- Job: a short horizontal piece that joins a mower's chassis rail to a vertical leg. The same piece, turned over, joins the leg's foot to the track frame.
- Datum: the rail's outer side face, at mid-height. The rail is 40 mm high.
- The leg is a box section, 40 mm across and 60 mm fore and aft, with its centreline 43 mm out from the datum. The two meet at a closed corner.
- At the foot, the track frame's flat plate is likewise 43 mm from the leg's centreline.
- The cutter housing rises to 22 mm below the datum, so nothing may hang lower.
- Worst load: 1,650 N upward, acting 143 mm out from the rail, when the machine rocks on two legs.
- Mud and wet grass outside; the hollow inside is vented through the leg.
- 2,400 a year.

The stub is a short cantilever, and the housing below limits its depth. I use 60 x 40 x 3 mm S235 box tube lying flat: 40 mm high, like the rail, and 60 mm fore and aft, like the leg. It ends 20 mm below the datum, 2 mm clear of the housing.

The moment at the rail is 1,650 x 143 = 236 N m. Over a section modulus of about 6,900 mm³ that is 34 MPa, low enough for a welded joint that is shaken all day.

One end is sawn square, to butt against a flat face. The other is mitred at 45°, so that stub and leg close each other's ends without caps. On the centreline it is 43 mm long, 63 mm on the long side and 23 mm on the short. Both joints have the same offset, so one saw setting makes all eight.

The model, in CadQuery:

```python
"""Leg stub, as it sits at the rail: the origin is the datum, x runs outward, y is up and z lies fore and aft."""

import math
import cadquery as cq

TUBE = 40
WALL = 3
RAIL_X = 385
LEG_W = 60
LEG_X = 448
STUB = LEG_X - RAIL_X - TUBE / 2
wide = TUBE
high = LEG_W
length = STUB
start = 0
end = 45
wall = WALL

bore = (
    cq.Workplane("YZ")
    .workplane(offset=-wide)
    .rect(wide - 2 * wall, high - 2 * wall)
    .extrude(length + 2 * wide)
    .edges("|X")
    .fillet(1)
)
tube = (
    cq.Workplane("YZ")
    .workplane(offset=-wide)
    .rect(wide, high)
    .extrude(length + 2 * wide)
    .edges("|X")
    .fillet(wall + 1)
    .cut(bore)
)

# side view between the two mitres, taller than the tube
start_run = wide * math.tan(math.radians(start))
end_run = wide * math.tan(math.radians(end))
mitred = (
    cq.Workplane("XY")
    .polyline([
        (-start_run, -wide),
        (length - end_run, -wide),
        (length + end_run, wide),
        (start_run, wide),
    ])
    .close()
    .extrude(high, both=True)
)

result = tube.intersect(mitred)
```
